A mecanum wheel of 75 mm diameter rolls on ten of these treads, whose axes lie 31.75 mm from the wheel's axle and at 45 degrees to it; together they must give the wheel a round outline and grip on indoor floors. Each tread sits on a brass sleeve, 5 mm outside and 28 mm long, and must turn with it between two metal tabs whose inner faces are 28.8 mm apart. If the car rocks onto two wheels, one tread carries about 25 N, plus 12 N of traction at motor stall. We need 20,000 a year.

The tread needs grip, some give and a firm hold on its sleeve, so I mould natural rubber round the brass. At 20,000 a year the mould pays.

The wheel's round outline sets the barrel. At mid-length the diameter is 2 × (37.5 − 31.75) = 11.5 mm. At the ends, 13.75 mm along the slanted axis, the axis is √(31.75² + (13.75 × sin 45°)²) = 33.2 mm from the axle. That leaves a radius of 4.3 mm, and a little more because the end circles are tilted, so I make the ends 8.7 mm in diameter and join them with one arc.

The length is 27.5 mm, a quarter of a millimetre short of the sleeve at each end. Brass then runs against the tabs, not rubber, which would drag. The rubber is 3.25 mm thick in the middle and 1.85 mm at the ends. The mould parts along the axis, because the barrel is widest in the middle.

The model, in FreeCAD:

```python
"""Roller. The barrel's arc keeps the wheel's outline round."""

import FreeCAD as App
import Part
from FreeCAD import Vector

ROLLER_D, ROLLER_END_D, ROLLER_L = 11.5, 8.7, 27.5
SLEEVE_D = 5

top = Vector(ROLLER_END_D / 2, 0, ROLLER_L / 2)
bottom = Vector(ROLLER_END_D / 2, 0, -ROLLER_L / 2)

bore = Part.makePolygon([
    top,
    Vector(SLEEVE_D / 2, 0, ROLLER_L / 2),
    Vector(SLEEVE_D / 2, 0, -ROLLER_L / 2),
    bottom,
])
barrel = Part.Arc(bottom, Vector(ROLLER_D / 2, 0, 0), top).toShape()
profile = Part.Face(Part.Wire(bore.Edges + [barrel]))
roller = Part.makeSolid(profile.revolve(Vector(0, 0, 0), Vector(0, 0, 1), 360))

result = roller
Part.show(result)
```
